Our air regulator can hang in a bracket, a 3 mm plate clamped on its plastic M30 x 1.5 neck. Design the nut that clamps it. Heights count from the flat shoulder under the plate.
- The neck's thread ends at 10.5 mm. The nut should also suit plates up to 5 mm, and sit straight on the shoulder when there is no bracket.
- The control knob above is 27.6 mm across, 28.04 mm over its sliding lock plate when that is pushed in, and stays on while the nut is fitted or removed.
- The nearest obstacle, an oil filler cap, begins 27.7 mm from the neck's axis.
- Fitters may apply 10 N m to the pipe fittings while only the bracket holds the unit. Across the 36 mm shoulder, this tips the plate against the nut with about 10,000 / 36 = 280 N.
- It is tightened by hand or with a spanner, in a workshop at 0 to 45 °C with oil about.
- Yearly need: 50,000.

Clamping a plate on a plastic neck takes little strength, so the nut is injection moulded in PA6-GF30, with its thread formed in the mould.

It is 5.5 mm high. On a 5 mm plate that uses the neck's 10.5 mm exactly, and it gives 3.7 turns of thread. Under 280 N the thread shear averages 280 / (π × 30 × 5.5 / 2) = 1.1 MPa, which leaves room for the load sitting on one side.

The M30 x 1.5 core is 28.38 mm, so the nut passes the knob with 0.39 mm to spare all round, and 0.17 mm at the lock plate.

A round base, 37.5 mm across and 1.8 mm thick, spreads the clamping force on the plate. Above it are eight flats, 35 mm across, which leave 2.5 mm of wall outside the thread. Eight flats let a spanner take a new grip every 45°. The corners are chamfered at the top.

The model, in build123d:

```python
"""Panel nut. Heights count from its underside, which rests on the plate."""

from math import radians, tan
from build123d import *

DRAFT = 0.6
MODULE = 42
PANEL_THREAD = 30
PANEL_NUT_AF, PANEL_NUT_D, PANEL_NUT_H, PANEL_NUT_BASE = 35, 37.5, 5.5, 1.8


def lean(height, angle=DRAFT):
    """What the draft takes off a wall of this height."""
    return abs(height) * tan(radians(angle))


def level(z, x=0, y=0):
    return Plane((x, y, z))


def revolved(profile, plane=Plane.XY, mode=Mode.ADD):
    """Revolves (radius, height) points about the plane's normal; a third number rounds that corner."""
    with BuildSketch(Plane(plane.origin, plane.x_dir, -plane.y_dir)) as section:
        Polygon(*[point[:2] for point in profile], align=None)
        for r, z, radius in (point for point in profile if len(point) == 3):
            fillet(section.vertices().sort_by_distance((r, z))[0], radius)
    revolve(section.sketch, Axis(plane.origin, plane.z_dir), mode=mode)


def rod(d, length, plane=Plane.XY, taper=0, mode=Mode.ADD):
    """A round boss or hole that starts on the plane and narrows by the taper."""
    end = d / 2 - lean(length, taper)
    revolved([(0, 0), (d / 2, 0), (end, length), (0, length)], plane, mode)


with BuildPart() as nut:
    with BuildSketch(level(PANEL_NUT_BASE)):
        RegularPolygon(PANEL_NUT_AF / 2, 8, major_radius=False)
    extrude(amount=PANEL_NUT_H - PANEL_NUT_BASE, taper=DRAFT)
    rod(MODULE, PANEL_NUT_BASE)
    r, bore = PANEL_NUT_D / 2, PANEL_THREAD / 2
    revolved([(bore, 0), (r, 0), (r - 0.1, PANEL_NUT_H - 0.4), (r - 1, PANEL_NUT_H), (bore, PANEL_NUT_H)], mode=Mode.INTERSECT)

result = nut.part
```
